Ten rollers on the top edges of a low tug steer it between two steel rails under a trolley. At 40 tugs, that is 400 a year.

Measure from the tug's top face, on the roller's pivot. The pivot is a steel bush, 14 mm in diameter, with a 22 mm head whose underside is 6.6 mm up and whose top is 9.6 mm up; a screw head stands 3.3 mm above that. The rail's face runs 37 mm from the pivot when the tug is centred, from 13 mm below the top face to 17 mm above it. The tug's own side is 22 mm from the pivot and must not touch the rail while the rollers run along it. Side play should stay under 5 mm each way.

Expect 150 N from the side while the tug turns, at walking speed or less. The trolley is hitched to the tug then, so the rollers barely roll; they run along the rails only as the tug creeps in, at up to 0.1 m/s, or drives out from rest, reaching about 0.5 m/s before the last pair is clear. Nobody will grease it, and the floor is dusty.

Acetal runs dry on steel, which answers the missing grease, and it won't scrape the rail's paint as a steel roller would. I turn it from bar.

The diameter is 68 mm. That leaves 3 mm to the rail when centred, inside the 5 mm allowed, and lets the roller stand 12 mm proud of the tug's side, so the side stays clear.

It is 12 mm thick. The hub in the middle is only 6.3 mm high, which gives 0.3 mm of end play under the bush's head. The head itself sits in a 24 mm pocket, and only the screw stands out, by about 1 mm. The bore is 14.2 mm. At 150 N it sees 150 / (14 x 6.3) = 1.7 MPa, which is light for acetal. At 0.1 m/s along the rail the bore slides at 0.1 x 14 / 68 = 0.02 m/s, so even under the full 150 N pressure times speed is 0.035 MPa m/s, about a third of what plain acetal stands dry. At 0.5 m/s on the way out it would be 0.175, which is over that limit, but the limit is for steady running and this run is under half a metre. The bore slides 0.1 m in it, and at a friction of 0.3 that makes 150 x 0.3 x 0.1 = 4.5 J, enough to warm the hub's 2.6 g by about 1 °C.

Underneath, all but the hub is relieved by 0.5 mm, so it turns on a small ring, 24 mm across, and grit is ground into the paint only there. The rims are bevelled 2 mm.

CAD program (CadQuery, mm):

```python
"""Guide roller."""

import cadquery as cq

ROLLER_OD = 68
ROLLER_T = 12
PIVOT_D = 14
PIVOT_L = 6.6
PIVOT_HEAD = 22


bore, pocket, r = PIVOT_D / 2 + 0.1, PIVOT_HEAD / 2 + 1, ROLLER_OD / 2
hub = PIVOT_L - 0.3

# Half section, as (radius, height), to revolve about z.
result = (
    cq.Workplane("XZ")
    .polyline([(bore, 0), (pocket, 0), (pocket + 0.5, 0.5), (r - 2, 0.5), (r, 2.5), (r, ROLLER_T - 2),
               (r - 2, ROLLER_T), (pocket, ROLLER_T), (pocket, hub), (bore, hub)])
    .close()
    .revolve(360, (0, 0, 0), (0, 1, 0))
)
```
